The avionics in a spraying quadcopter's nose need a cover against sun, rain and pesticide, 400 a year, which also carries a camera and two satellite antennas. Dimensions run from the floor under the rotors' middle, with the nose toward -x: the cover stands on a tray's rim at z = 488 and is screwed to M3 inserts through holes whose outer mouths lie at z = 496, at (-328, ±166) in the sides and (-377, ±105) in the front, 8 degrees outward; the inserts begin 2.55 mm further in. The frame and arm locks fill the room behind x = -309 up to z = 548, the tank's front stands at x = -247, and the avionics reach z = 576; the antennas, 22 mm across with M8 studs, stand upright at (-279, ±135) with their feet at z = 602, and the camera sits in front at z = 548 with M3 screws 28 mm either side of its two 4 mm leads.

Sun and chemicals decide the material: ASA keeps its colour and toughness outdoors and bears watery spray. The solvents in many pesticide concentrates can craze it, so spilt concentrate must be washed off at once. The cover is injection-moulded with an even 2.5 mm wall.

It is built from flat facets, and every side leans inward by at least 2 degrees, so it draws straight off its core. The rear wall leans 12 degrees away from the tank. Outer edges are rounded by 4 mm, except where the roof meets the rear wall and round the antennas' seats, which stay sharp. A large notch lets frame and locks pass below z = 548.

Two tapered bosses, 28 mm across at the top, give the antennas level seats at z = 602, each with an 8.4 mm hole that the mould can form. The raised middle of the front is flat for the camera.

The holes in the sides and front would need five slides in the mould. At 400 a year that does not pay, so the four holes for the tray's screws, the camera's two and its 10 mm lead hole are drilled afterwards in a jig.

CAD program (CadQuery, mm):

```python
"""Nose cover."""

import math
import cadquery as cq

ARM_Z = 518
CLEAR = {3: 3.4, 4: 4.5, 5: 5.5, 6: 6.6, 8: 8.4}  # clearance holes
BEAM_H = 60
BEAM_TOP, BEAM_UNDER = ARM_Z + BEAM_H / 2, ARM_Z - BEAM_H / 2
COVER_WALL, COVER_EDGE, COVER_SCREW_Z, NOTCH_X = 2.5, 4, 496, 311
NOSE = [((-328, 166, COVER_SCREW_Z), 90, 2), ((-377, 105, COVER_SCREW_Z), 172, 3), ((-362, 156, COVER_SCREW_Z), 140, 3), ((-382, 0, COVER_SCREW_Z), 180, 3),
        ((-300, 0, 598), 0, 90), ((-300, 60, 598), 90, 77), ((-364, 90, 588), 172, 42), ((-340, 152, 574), 112, 45), ((-227, 0, BEAM_TOP), 0, 3)]
NOSE_SPINE = [((-300, 0, 605), 0, 90), ((-300, 50, 600), 90, 6), ((-389, 0, COVER_SCREW_Z), 180, 4), ((-374, 0, 605), 180, 45), ((-240, 0, 600), 0, 3)]
NOSE_REAR = [((-249, 0, BEAM_TOP), 180, -12), ((-249, 100, BEAM_TOP), 158, -12)]  # follows the tank
NOSE_R, NOSE_EAVES = 1, 572  # its inside corners, and the height from which the roof meets the rear wall
GNSS = (-279, 135)
GNSS_Z = 602
GNSS_D = 21
CAMERA_Z, CAMERA_SCREW, CAMERA_LEADS = 548, 28, 10


def direction(bearing, elevation=0):
    a, e = math.radians(bearing), math.radians(elevation)
    return cq.Vector(math.cos(a) * math.cos(e), math.sin(a) * math.cos(e), math.sin(e))


def at(point, way=(0, 0, 1)):
    """A workplane whose z points along way."""
    return cq.Workplane(cq.Plane(origin=point, normal=way))


def beyond(point, way, offset=0.0):
    """All that lies past a plane, on the side that way points to."""
    return at(point, way).workplane(offset=offset).rect(3000, 3000).extrude(2000)


def blend(body, r, room=False, where=lambda p: True):
    """Rounds the inside corners of a moulding, from 40 degrees: the hollow edges of its outside, or the proud edges of the room in it, which is open below."""
    solid = body.solids().val()
    rim = solid.BoundingBox().zmin + 0.1

    def corner(edge):
        middle = edge.positionAt(0.5)
        if middle.z <= rim or not where(middle):
            return False
        normals = [face.normalAt(middle) for face in edge.ancestors(solid, "Face").Faces()]
        a, b = normals[0], normals[-1]
        if a.getAngle(b) <= math.radians(40):
            return False
        # just off the edge, along one face's normal and against the other's, only a hollow edge has material
        hollow = solid.isInside(middle + (a - b) * 0.01)
        return hollow != bool(room)

    return body.edges().filter(corner).fillet(r)


def both(half):
    return (-half, half)


def faceted(facets, inset=0.0, edge=0.0):
    """A convex body inside its facets, each moved in by inset, with rounded edges."""
    body = cq.Workplane(origin=(0, 0, 50)).rect(1000, 600).extrude(750)
    for (x, y, z), bearing, elevation in facets:
        for side in (1, -1) if y else (1,):
            body = body.cut(beyond((x, side * y, z), direction(side * bearing, elevation), -inset))
    if edge > inset:
        body = body.edges().fillet(edge - inset)
    return body


def cone(x, y, d, z0, z1, draft=1.0):
    """A round boss or core pin, d across at z1, that widens toward z0."""
    wide = d + 2 * abs(z1 - z0) * math.tan(math.radians(draft))
    return cq.Workplane(obj=cq.Solid.makeCone(wide / 2, d / 2, z1 - z0, cq.Vector(x, y, z0)))


def cover_notch(end):
    """Clears the cross beam, the corner blocks and the locks."""
    return (
        cq.Workplane("XZ", origin=(0, 200, 0))
        .polyline([(end * 200, BEAM_UNDER - 5), (end * (NOTCH_X + 3), BEAM_UNDER - 5), (end * NOTCH_X, BEAM_TOP), (end * 200, BEAM_TOP)])
        .close()
        .extrude(400)
        .edges(cq.selectors.NearestToPointSelector((end * NOTCH_X, 0, BEAM_TOP)))
        .fillet(6)
    )


def nose_body(inset=0.0):
    body = faceted(NOSE, inset, COVER_EDGE).union(faceted(NOSE_SPINE, inset, COVER_EDGE))
    for y in both(GNSS[1]):
        body = body.union(cone(GNSS[0], y, GNSS_D + 7 - 2 * inset, 560, GNSS_Z - inset, 6))
    body = body.cut(faceted(NOSE_REAR, -inset))
    body = body.cut(beyond((0, 0, BEAM_UNDER), (0, 0, -1)))
    return blend(body, NOSE_R, inset, lambda p: not inset or p.z > NOSE_EAVES)


def nose_moulding():
    antenna_holes = (
        cq.Workplane(origin=(GNSS[0], 0, GNSS_Z))
        .pushPoints([(0, y) for y in both(GNSS[1])])
        .circle(8.4 / 2)
        .extrude(-COVER_WALL)
    )
    return nose_body().cut(nose_body(COVER_WALL)).cut(cover_notch(-1)).cut(antenna_holes)


cover = nose_moulding()

# cover screws, on the first two facets, both sides
for (x, y, z), bearing, elevation in NOSE[:2]:
    for s in (-1, 1):
        cover = cover.cut(at((x, s * y, z), direction(s * bearing, elevation)).circle(CLEAR[3] / 2).extrude(-4))

CAMERA_SEAT = cq.Plane(origin=NOSE_SPINE[2][0], xDir=(0, -1, 0), normal=direction(*NOSE_SPINE[2][1:]))
CAMERA_HOLES = {CLEAR[3]: [(x, 0) for x in both(CAMERA_SCREW)], CAMERA_LEADS: [(0, 0)]}
for d, places in CAMERA_HOLES.items():
    cover = cover.cut(
        cq.Workplane(CAMERA_SEAT)
        .center(0, CAMERA_Z - COVER_SCREW_Z)
        .pushPoints(places)
        .circle(d / 2)
        .extrude(-4)
    )

result = cover
```
